Small job: the fixed axle of an upright hose roller on our sprayer. There are two on each machine, so 60 a year.

The pin stands between a floor sheet and a bridge sheet, 76 mm apart, and also keeps them at that distance. Each sheet is 2 mm thick and has a 5.5 mm hole on the pin's axis, for a screw from outside. An acetal roller, 24 mm outside and 75 mm long, turns on the pin; it will be bored to suit you. The hose presses on the roller with 150 N at worst, when it leaves at a right angle. Water and grit get in, and nobody will grease it.

With no grease, the acetal needs a smooth pin that does not rust. Bright 303 bar has that surface as bought, so it is only faced to length, chamfered, drilled and tapped.

The diameter follows from the ends. A 10 mm pin leaves 2.5 mm of wall round an M5 thread, and, inside its 0.5 mm chamfer, a seat 1.75 mm wide round the sheet's 5.5 mm hole. Bending asks for less: 150 N x 76 mm / 4 over 98 mm³ is 29 MPa.

At 76 mm long it spaces the sheets, and the 75 mm roller keeps 1 mm of end play however hard the screws are tightened. The threads are 10 mm deep, two diameters.

The part in build123d (millimetres):

```python
"""Side pin."""

from collections import namedtuple
from math import radians, sin, tan
from build123d import *

Z = Vector(0, 0, 1)
SIDES = (-1, 1)
CUT = Mode.SUBTRACT
COARSE = {3: 0.5, 4: 0.7, 5: 0.8, 6: 1, 8: 1.25, 10: 1.5, 12: 1.75, 16: 2}
Turned = namedtuple("Turned", "start outer inner holes edge", defaults=((), (), 0.5))
RAIL = 30
RAIL_Z = 295
RAIL_TOP = RAIL_Z + RAIL / 2
SHEET = 2
GUIDE_TOP = 388
GUIDE_FLOOR = RAIL_TOP + SHEET
GUIDE_PIN_D = 10
SIDE_PIN = Turned(0, [(GUIDE_PIN_D, GUIDE_TOP - GUIDE_FLOOR)], holes=[(s, 5, 10, COARSE[5]) for s in SIDES])


def on(point, way=Z, across=None):
    """A place whose z axis points that way."""
    return Location(Plane(origin=point, z_dir=way, x_dir=across))


def rounding(before, corner, after, r):
    """Start, middle and end of the arc that rounds a corner."""
    u, v = (before - corner).normalized(), (after - corner).normalized()
    half = radians(u.get_angle(v)) / 2
    return corner + u * (r / tan(half)), corner + (u + v).normalized() * (r / sin(half) - r), corner + v * (r / tan(half))


def line_through(points, radii, closed=False):
    """Straights and arcs through corner points."""
    arcs = [rounding(points[k - 1], p, points[(k + 1) % len(points)], r) if r else (p, None, p) for k, (p, r) in enumerate(zip(points, radii))]
    edges = []
    for k, (start, middle, end) in enumerate(arcs):
        if middle is not None:
            edges.append(Edge.make_three_point_arc(start, middle, end))
        following = arcs[(k + 1) % len(arcs)][0]
        if (closed or k + 1 < len(arcs)) and (following - end).length > 1e-6:
            edges.append(Edge.make_line(end, following))
    return Wire(edges)


def sketch(corners):
    """A face from corners (x, y) or (x, y, radius)."""
    return Face(line_through([Vector(*c[:2]) for c in corners], [c[2] if len(c) > 2 else 0 for c in corners], closed=True))


def spun(corners, at=Location(), mode=Mode.ADD):
    """A half section (r, z) revolved about the z axis of that place."""
    revolve(at * (Plane.XZ * sketch(corners)), Axis(at), mode=mode)


def core_drill(d, pitch):
    return round(d - pitch, 1)


def drilled(at, d, depth, pitch=0):
    """A blind hole into the face at that place, with its point; if tapped, the core hole goes three pitches deeper."""
    r, deep = (core_drill(d, pitch) / 2, depth + 3 * pitch) if pitch else (d / 2, depth)
    mouth = [(0, 2), (d / 2, 2), *([(d / 2, -depth), (r, -depth)] if pitch else [])]
    spun([*mouth, (r, -deep), (0, -deep - r * tan(radians(31)))], at, CUT)


def contour(piece, inside=False):
    """The outside or the bore of a turned piece as points (r, z). Edges are chamfered, except beside grooves."""
    runs, sense = (piece.inner, -1) if inside else (piece.outer, 1)
    sizes, ends, points = [-1e3, *[sense * d for d, _ in runs], -1e3], [piece.start, *[z for _, z in runs]], []
    for k, (d, _) in enumerate(runs, 1):
        for z, way, beyond in ((ends[k - 1], 1, sizes[:k][::-1]), (ends[k], -1, sizes[k + 1:])):
            groove = len(beyond) > 1 and beyond[0] < beyond[1] and beyond[0] < sizes[k]
            c = 0 if groove else min(piece.edge, (sizes[k] - beyond[0]) / 4)
            points += [(d / 2 - sense * c, z), (d / 2, z + way * c)][::way] if c > 0.1 else [(d / 2, z)]
    return points


def turn(piece):
    """Revolves a turned piece and drills its ends."""
    end = piece.outer[-1][1]
    spun([*contour(piece), *(reversed(contour(piece, True)) if piece.inner else [(0, end), (0, piece.start)])])
    for side, d, depth, pitch in piece.holes:
        drilled(on((0, 0, end if side > 0 else piece.start), Z * side), d, depth, pitch)


with BuildPart() as p:
    turn(SIDE_PIN)

result = p.part
```
